A cargo drone's flight controller must be shielded from the beat of the blades, which pass at 56 to 76 Hz in hover, and this carrier joins it to four soft silicone balls of 0.3 N/mm each; 300 are needed a year. From the carrier's centre, the balls' necks sit at (±22, ±48) mm and snap into 7 mm holes in a wall of 1.5 mm, the controller (54 x 80 mm, 110 g) has M3 threads in its underside at (0, ±32), and neighbouring units begin at x = ±54.

The balls' necks ask for a 1.5 mm wall, so a flat piece of 5052-H32 sheet does the job, laser-cut with no bends. It measures 60 x 112 mm with 8 mm corners. That puts the edge 8 mm from each ball's centre, which leaves 4.5 mm of metal outside the 7 mm holes, and 24 mm free to the units on either side.

The plate weighs about 26 g, so 0.136 kg rides on 4 x 0.3 = 1.2 N/mm. The natural frequency is √(1,200 / 0.136) / 2π = 15 Hz, about a quarter of the blades' lowest 56 Hz.

Two 3.4 mm holes take the controller's M3 screws from below.

The model, in CadQuery:

```python
"""Damped plate."""

import cadquery as cq

DECK_T = 1.5
UNITS = {"Flight controller": (0, 0, 54, 80, 22), "CAN hub": (-76, 0, 44, 70, 16), "Power module": (76, 0, 44, 64, 18)}  # middle and size
DAMPER_HOLE = 7
DAMPERS = [(x, y) for x in (-22, 22) for y in (-48, 48)]
CLEAR = {3: 3.4, 4: 4.5, 5: 5.5, 6: 6.6, 8: 9.0}


def unit_screws(x, y, wide, long, high):
    return [(x, y + side * (long / 2 - 8)) for side in (-1, 1)]


result = (
    cq.Workplane("XY")
    .rect(*[2 * reach + 16 for reach in DAMPERS[-1]])
    .extrude(DECK_T)
    .edges("|Z")
    .fillet(8)
)
for points, d in ((DAMPERS, DAMPER_HOLE), (unit_screws(*UNITS["Flight controller"]), CLEAR[3])):
    result = result.cut(cq.Workplane("XY").pushPoints(points).circle(d / 2).extrude(DECK_T))
```
